A child of three pulls down the door of a toy oven by this handle.

Requirements:
- It sits on the flat front of a plywood door, 12 mm thick and 244 mm wide, which can be drilled through from behind.
- The strip between the window and the door's top edge is 77 mm high. The handle lies level in it, centred across the door.
- It may stand out 30 mm at most.
- It stays on under a 90 N pull, and takes 70 N down when the door lies open.
- No fastener shows in front, and there is no gap in which a finger can jam.
- Bare hands and sometimes mouths touch it.
- Yearly number: 20,000.

A bow handle would leave a gap for fingers to jam in, so this is a solid bar that the child grips above and below. It is beech, routed with the grain along its length, 126 mm long, 16 mm high and 20 mm out from the door.

The ends slope in by 10 mm and their outer corners have a 6 mm radius, so a passing sleeve slides off. All edges are rounded by 1.5 mm except those against the door, which stay sharp so that the joint looks closed.

Two 3.5 × 25 mm wood screws come through the door from behind, 82 mm apart. Each has 13 mm in the beech and carries 45 N of the 90 N pull. The pilot holes are 2.5 mm across and 15 mm deep, which leaves 5 mm of wood in front of them.

CAD program (OpenSCAD, mm):

```openscad
// Oven handle.

$fn = 96;

T = 12;
EDGE_R = 1.5;  // on the edges that a child meets
HANDLE_L = 126;
HANDLE_W = 16;
HANDLE_OUT = 20;
HANDLE_SLOPE = 10;
HANDLE_SCREW_IN = 22;
SCREW_L = 25;
PILOT_D = 2.5;
CORNER_R = 6;

half = HANDLE_L / 2;
reach = half - HANDLE_SCREW_IN;
slope = HANDLE_SLOPE / HANDLE_OUT;
eps = 0.01;

// upright disc with rounded rims
module corner() {
    rotate_extrude()
        hull() {
            square([CORNER_R - EDGE_R, HANDLE_W]);
            for (z = [EDGE_R, HANDLE_W - EDGE_R])
                translate([CORNER_R - EDGE_R, z])
                    circle(r = EDGE_R);
        }
}

module bar() {
    difference() {
        // the sloped ends run on past the door face, which then trims them flat
        hull()
            for (side = [-1, 1], y = [CORNER_R - HANDLE_OUT, CORNER_R])
                translate([side * (half + y * slope - CORNER_R * sqrt(1 + slope * slope)), y, 0])
                    corner();
        translate([-HANDLE_L, 0, -1])
            cube([2 * HANDLE_L, 3 * CORNER_R, HANDLE_W + 2]);
    }
}

difference() {
    bar();

    // pilot holes for the screws through the door
    for (x = [-reach, reach])
        translate([x, eps, HANDLE_W / 2])
            rotate([90, 0, 0])
                cylinder(d = PILOT_D, h = SCREW_L - T + 2 + eps);
}
```
